We need the loose lid that covers a robot vacuum's dust bin. Datum: robot centre, x right, y forward, z up from the floor.

It lies on a flat deck at z 77.6, inside a rim whose slope starts at radius 168.1 and tops out at z 80. Forward of y 0 this rim belongs to the bumper, which a knock pushes up to 3.5 back or swings up to 2.9 toward the lid. The front panel's edge runs at y 48.75 outside x ±123.5 and steps forward to y 60.75 inside x ±104, with 12 mm corner radii. A turret well of 94.4 diameter is centred on (0, 60). Two trim strips, 4.75 wide and 1.2 thick, lie flush in the lid's top along the forward part of that edge.

The deck has 6 mm magnets at (±93, 0) and (±34, -112), flush with its top; their mates are 6 x 1. It also has 4.3 holes at (±128, -62) and a finger slot at the rear, radius 160 to 167. The magnet pairs hold about 12 N in all. Make 200,000 a year.

The lid has to sit flush, stay on when the robot is turned over, and lift with one finger. I mould it in PC-ABS as a plate 2.4 mm thick, which fills the height from deck to rim. Its area is about 57,000 mm², so it weighs about 150 g, or 1.5 N, against 12 N from the magnets.

The outline is a disc of radius 164.5. That leaves a groove 3.6 mm wide at the foot of the rim. The bumper's swing takes up 2.9 mm of it and leaves 0.7 mm, so the lid mustn't grow to close the groove. The front edge follows the panel with a 0.5 mm seam, and the well takes a round bite out of it.

The trims lie in a recess 1.2 deep, which leaves 1.2 mm of plate below. The magnets sit in pockets 1 mm deep in the underside, so they finish flush. Two pegs, 4 mm at the root and 2.5 long, drop into the deck's holes and place the lid. They taper by 3 degrees, so they find the holes easily. Everything draws straight up or down, so the tool needs no slides.

The part in build123d (millimetres):

```python
"""Lid."""

from functools import cache
from build123d import *

def both(*points):
    """Each point on the right, and its twin on the left."""
    return [(side * x, y) for x, y in points for side in (1, -1)]


DRAFT = 0.6
TOP_Z = 80
DECK_Z = 77.6
LID_R = 164.5
SEAM = [(170, 48.5), (123.5, 48.5), (104, 60.5)]
SEAM_GAP = 0.5
TRIM_W, TRIM_T = 5, 1.2
TURRET = (0, 60)
WELL_R = 47
LID_MAGNETS = both((93, 0), (34, -112))
LID_PEGS = both((128, -62))


def disc(d, *centres):
    with BuildSketch() as sketch:
        with Locations(*(centres or [(0, 0)])):
            Circle(d / 2)
    return sketch.sketch


def oblong(width, height, *centres, r=0, turn=0):
    with BuildSketch() as sketch:
        with Locations(*(centres or [(0, 0)])):
            if r:
                RectangleRounded(width, height, r, rotation=turn)
            else:
                Rectangle(width, height, rotation=turn)
    return sketch.sketch


def rect(x0, x1, y0, y1, r=0):
    return oblong(abs(x1 - x0), abs(y1 - y0), ((x0 + x1) / 2, (y0 + y1) / 2), r=r)


def poly(points):
    """A polygon; a point's third number rounds that corner."""
    area = sum(a[0] * b[1] - b[0] * a[1] for a, b in zip(points, [*points[1:], points[0]]))
    with BuildSketch() as sketch:
        Polygon(*[p[:2] for p in (points if area > 0 else points[::-1])], align=None)
        for x, y, r in (p for p in points if len(p) == 3):
            fillet(sketch.vertices().sort_by_distance((x, y))[0], r)
    return sketch.sketch


def prism(sketch, start, end, slope=DRAFT, plane=Plane.XY):
    """The sketch, extruded from start to end along the plane's normal, and narrowing by the draft."""
    base = plane.offset(start)
    way = plane.z_dir if end > start else -plane.z_dir
    with BuildPart() as body:
        extrude(base * sketch, abs(end - start), dir=way)
    solids = body.solids()
    if slope:
        sides = lambda solid: [f for f in solid.faces() if abs(f.normal_at().dot(way)) < 0.5]
        solids = [solid.draft(sides(solid), Plane(base.origin, z_dir=way), slope) for solid in solids]
    return Part(solids)


def rise(sketch, start, end, slope=DRAFT, plane=Plane.XY):
    """Adds a drafted extrusion to the part that is being built; its root is at start."""
    add(prism(sketch, start, end, slope, plane))


def sink(sketch, start, end, slope=DRAFT, plane=Plane.XY):
    """Cuts a drafted pocket; its mouth is at start."""
    add(prism(sketch, start, end, slope, plane), mode=Mode.SUBTRACT)


def pierce(sketch, start, end, plane=Plane.XY):
    sink(sketch, start, end, 0, plane)


def turned(profile, start=0, end=360):
    """A profile of (r, z) points, revolved about z."""
    with BuildPart() as body:
        revolve(Rot(0, 0, start) * (Plane.XZ * poly(profile)), Axis.Z, end - start)
    return body.part


def behind_seam(shift):
    right = [(x, y + shift) for x, y in SEAM]
    corners = [right[0], (*right[1], 12), (*right[2], 12)]
    return poly([(170, -170), *corners, *[(-p[0], *p[1:]) for p in corners[::-1]], (-170, -170)])


def top_plate():
    return turned([(0, DECK_Z), (LID_R, DECK_Z), (LID_R - 0.05, TOP_Z - 0.4), (LID_R - 0.45, TOP_Z), (0, TOP_Z)])


@cache
def make_lid():
    with BuildPart() as lid:
        add(top_plate())
        pierce((disc(340) - behind_seam(-SEAM_GAP / 2)) + disc(2 * WELL_R + 0.4, TURRET), DECK_Z, TOP_Z)
        pierce(rect(-130, 130, SEAM[2][1] - TRIM_W - 0.1, 70), TOP_Z, TOP_Z - TRIM_T)
        pierce(disc(6.06, *LID_MAGNETS), DECK_Z, DECK_Z + 1)
        rise(disc(4, *LID_PEGS), DECK_Z, DECK_Z - 2.5, 3)
    return lid.part


result = make_lid()
```
